Design the shaft that carries one wheel of a 160 kg pipeline crawler and brings it its torque. Stations are in mm, outward from the hull's side.

- Two 6204 bearings (bore 20, width 14) stand at -18 to -4 and 6 to 20. The outer one needs a shoulder on its outboard side.
- A lip seal for a 25 mm shaft runs at 23 to 30.
- Inboard, a sprocket and a gear, both bored 20 for a 6 mm key, fill -56 to -18. A 1.2 mm circlip holds them.
- Outboard, a wheel flange bored 20 for a 6 mm key sits from 31 to 47. A 13 mm high M12 nut clamps it.
- Peak loads: 66 N m at the gear, with 1670 N at -48 and 1810 N from the chain at -26. The wheel brings 1000 N at 55, and 550 N inward at its 52 mm radius.
- Wet grit outside, -40 to +40 °C.
- 80 a year.

A seal running in grit needs a hard track that doesn't rust, so the shaft is 420 stainless, turned, hardened to 48 HRC and ground on its seats.

One 25 mm collar from 20 to 31 does three jobs: shoulder for the bearing, track for the seal and stop for the wheel flange. Bearing seats are 20.01 mm for a press fit. The keyed seats are 19.97 mm, so gear, sprocket and wheel slide on by hand.

The worst bending is at the inner bearing: 1670 × 37 + 1810 × 15 = 89 N m. On 785 mm³ that is 113 MPa, low for this steel.

Quenching cracks start at sharp corners. Both shoulders and the thread therefore have 3 mm reliefs, and the keyway floors have 0.5 mm radii. A stock 6 mm key, chamfered 0.25 to 0.4 mm, would ride on those radii, so the lower edges of both keys are ground to 0.5 mm chamfers before they go in. The outer keyway runs out into the thread relief.

All three reliefs have full 1 mm corner radii. The two at the shoulders go down to 17.9 mm to make room for them: at 19.4 mm they would be only 0.3 mm deep, and a 0.3 mm land of full diameter would stay against each shoulder and meet it in a sharp corner. The wheel's 1000 × 42 = 42 N m at the outer bearing is then 75 MPa on 563 mm³, still under the 113 MPa at the inner one.

The model, in build123d:

```python
"""Spindle."""

from math import radians, sin, tan
from build123d import *

HALF_AXLE_S = (31, 40)
SHAFT_D, COLLAR_D, SPINDLE_S, SPINDLE_THREAD = 20, 25, (-60, 62), 12
BEARING_W = 14
BEARING_S = (-18, 6)
CIRCLIP_S = BEARING_S[1] + BEARING_W
KEY_W = 6
KEY_FLOOR = 6.5
KEY_CORNER = 0.5  # the floor's radius; the keys' lower edges are chamfered as much
DRIVE_KEY, WHEEL_KEY = (-54, -22), (32.5, 46.5)
GEAR_S = (-56, -40)
SPINDLE_CLIP = (19, 1.2, 2.6)
LOW = (Align.CENTER, Align.CENTER, Align.MIN)
CUT = Mode.SUBTRACT


def outline(points):
    """A face with these corners (x, y) or (x, y, corner radius)."""
    corners = []
    for before, here, after in zip(points[-1:] + points[:-1], points, points[1:] + points[:1]):
        p, r = Vector(here[:2]), here[2] if len(here) > 2 else 0
        a, b = (Vector(before[:2]) - p).normalized(), (Vector(after[:2]) - p).normalized()
        half = radians(a.get_angle(b)) / 2
        corners.append((p + a * (r / tan(half)), p + (a + b).normalized() * (r / sin(half) - r), p + b * (r / tan(half))) if r else (p, p, p))
    edges = []
    for (start, middle, end), following in zip(corners, corners[1:] + corners[:1]):
        if (end - start).length > 1e-6:
            edges.append(Edge.make_three_point_arc(start, middle, end))
        if (following[0] - end).length > 1e-6:
            edges.append(Edge.make_line(end, following[0]))
    face = Face(Wire(edges))
    return face if face.normal_at().Z > 0 else -face


def chamfered(points):
    """The corners (r, z) of a turned section; a third number breaks that corner."""
    out = []
    for before, here, after in zip(points[-1:] + points[:-1], points, points[1:] + points[:1]):
        p = Vector(here[:2])
        ends = [p + (Vector(q[:2]) - p).normalized() * here[2] for q in (before, after)] if len(here) > 2 else [p]
        out += [(v.X, v.Y) for v in ends]
    return out


def section(points):
    """The half section of a turned piece, ready to revolve about z."""
    return Plane.XZ * outline(chamfered(points))


SEAT_R, HUB_SEAT_R = SHAFT_D / 2 + 0.005, SHAFT_D / 2 - 0.015  # bearing seats k6, hubs slide on
THREAD_S, SPINDLE_RELIEF = (WHEEL_KEY[1] + 3, SPINDLE_S[1]), 9.4
SPINDLE = [
    (0, SPINDLE_S[0]), (HUB_SEAT_R, SPINDLE_S[0], 0.8), (HUB_SEAT_R, BEARING_S[0] + 1), (SEAT_R, BEARING_S[0] + 1), (SEAT_R, CIRCLIP_S), (COLLAR_D / 2, CIRCLIP_S),
    (COLLAR_D / 2, HALF_AXLE_S[0], 0.8), (HUB_SEAT_R, HALF_AXLE_S[0]), (HUB_SEAT_R, WHEEL_KEY[1], 0.6), (SPINDLE_THREAD / 2, WHEEL_KEY[1]),
    (SPINDLE_THREAD / 2, SPINDLE_S[1], 1.2), (0, SPINDLE_S[1])]
RELIEF_R, SEAT_RELIEF = 1, SHAFT_D - 2.1  # a relief at each shoulder, as the piece is quenched, deep enough for the whole radius: (root diameter, from, to)
SPINDLE_RELIEFS = [(SEAT_RELIEF, CIRCLIP_S - 3, CIRCLIP_S), (SEAT_RELIEF, HALF_AXLE_S[0], HALF_AXLE_S[0] + 3), (SPINDLE_RELIEF, WHEEL_KEY[1], THREAD_S[0])]
KEY_SLOTS = (DRIVE_KEY, (WHEEL_KEY[0], WHEEL_KEY[1] + KEY_W / 2))
SPINDLE_GROOVE = (GEAR_S[0] - SPINDLE_CLIP[1] - 0.1, GEAR_S[0])


def make_washer(outer, inner, height):
    with BuildPart() as washer:
        Cylinder(outer / 2, height, align=LOW)
        Hole(inner / 2)
    return washer.part


with BuildPart() as spindle:
    revolve(section(SPINDLE), Axis.Z)
    for root, s0, s1 in SPINDLE_RELIEFS:
        revolve(Plane.XZ * outline([(root / 2, s0, RELIEF_R), (root / 2, s1, RELIEF_R), (COLLAR_D, s1), (COLLAR_D, s0)]), Axis.Z, mode=CUT)
    with BuildPart(mode=CUT) as keyways:
        with BuildSketch(Plane.YZ.offset(KEY_FLOOR)):
            for s0, s1 in KEY_SLOTS:
                with Locations((0, (s0 + s1) / 2)):
                    SlotOverall(s1 - s0, KEY_W, rotation=90)
        extrude(amount=KEY_W)
        fillet(keyways.edges().group_by(Axis.X)[0], KEY_CORNER)
    with Locations((0, 0, SPINDLE_GROOVE[0])):
        add(make_washer(COLLAR_D, SPINDLE_CLIP[0], SPINDLE_GROOVE[1] - SPINDLE_GROOVE[0]), mode=CUT)

result = spindle.part
```
